This cover closes a tray of copper connection rings in a 48 V motor and carries three bare phase tabs over the brake to their splices.

Datum: shaft axis, y up, z = 0 at the tray's rim. The rim has walls at radii 22.2 to 23.4 and 32.9 to 34.5. The uppermost ring lies 0.5 mm below it, at radii 28 to 32, and must be held down; solder joints at radius 25.9 need the same 0.5 mm. The tabs are 3.6 wide and 0.8 thick, at x -5.4, 0 and 5.4, their inner faces at y 33.5. Insulated splice caps start at z 15.1.

The brake begins at z 1.85 and has a flat on top at y 31. The metal housing has a 71 mm bore, with a channel 17.6 wide out to radius 37.1. Temperature up to 155 °C, lining dust possible. Yearly need: 10,000.

The lid must insulate at 155 °C and stay stiff in thin sections, so it is injection moulded in glass-filled PPS, parted at its underside.

A plate 1.2 mm thick covers the tray, 69 mm outside and 44.4 mm inside. Below it a 0.5 mm bead between radii 28 and 32 presses on the top ring and leaves the solder joints free.

From the plate a comb runs back to z 15.1, where the splice caps take over. At the plate its floor is 1.2 mm thick with its underside at y 32.25, which clears the brake's flat by 1.25 mm. Three slots, 3.8 mm wide, take the tabs.

The ribs between the slots are 1.6 mm wide there and the outer ones 1.1 mm; draft takes about 0.24 mm off by the far end. All stand at least 1.1 mm above the tabs, so dust cannot bridge two phases, or a phase and the side of the housing's channel, in a straight line. The comb is 16.8 mm wide; its corners lie at radius 36.6, inside the channel's 37.1.

CAD program (build123d, mm):

```python
"""Ring lid. Its comb carries the three tabs over the brake, with a rib between each two and toward the housing."""

from build123d import *

DRAFT = 1
SHEET_T = 0.5
SHEETS = 108
STACK_AT = 31
STACK_L = SHEETS * SHEET_T
CAP_H = 7
TRAY_AT = STACK_AT + STACK_L + CAP_H
TRAY_T = 1.2
TRAY_D = 69
TRAY_BORE = 44.4
TRAY_PLAY = 0.2
RING_D = 64
RING_BORE = 56
RING_T = 0.8
SEPARATOR_T = 0.5
TAB_W = 3.6
TAB_R = 33.5
TAB_PITCH = 5.4
LID_T, SOLDER_ROOM, COMB_W, COMB_FLOOR, COMB_R = 1.2, 0.5, 16.8, 1.2, 35.6
RING_AT = [TRAY_AT + TRAY_T + k * (RING_T + SEPARATOR_T) for k in range(4)]
LID_AT = RING_AT[3] + RING_T + SOLDER_ROOM
SLEEVE_AT = 113.5
BOND = 0.05


def figure(points, plane=Plane.XZ):
    """A closed outline; a third number rounds that corner."""
    with BuildSketch(plane) as sketch:
        Polygon(*[p[:2] for p in points], align=None)
        for x, y, *radius in points:
            if radius:
                fillet(sketch.vertices().sort_by_distance((x, y, 0))[0], radius[0])
    return sketch.sketch


def band(r0, r1, z0, z1):
    """The section of a ring or groove."""
    return figure([(r0, z0), (r1, z0), (r1, z1), (r0, z1)])


def comb_block(floor):
    """Reaches out from there to over the three phase tabs, at the top of the motor."""
    return figure([(-COMB_W / 2, floor), (COMB_W / 2, floor), (COMB_W / 2, COMB_R), (-COMB_W / 2, COMB_R)], Plane.XY)


def tab_slots(floor):
    with BuildSketch() as slots:
        with Locations((0, floor)), GridLocations(TAB_PITCH, 0, 3, 1):
            Rectangle(TAB_W + TRAY_PLAY, COMB_W, align=(Align.CENTER, Align.MIN))
    return slots.sketch


def tray_section():
    with BuildSketch() as section:
        Circle(TRAY_D / 2)
        add(comb_block(RING_D / 2))
        Circle(TRAY_BORE / 2, mode=Mode.SUBTRACT)
    return section.sketch


floor = TAB_R - BOND
with BuildPart() as lid:
    with BuildSketch():
        add(tray_section())
        add(tab_slots(floor), mode=Mode.SUBTRACT)
    extrude(amount=LID_T)
    with BuildSketch(Plane.XY.offset(LID_T)):
        add(comb_block(floor - COMB_FLOOR))
        add(tab_slots(floor), mode=Mode.SUBTRACT)
    extrude(amount=SLEEVE_AT - LID_AT - LID_T, taper=DRAFT / 2)
    revolve(band(RING_BORE / 2, RING_D / 2, -SOLDER_ROOM, 0), Axis.Z)  # bears on the rings

result = lid.part
```
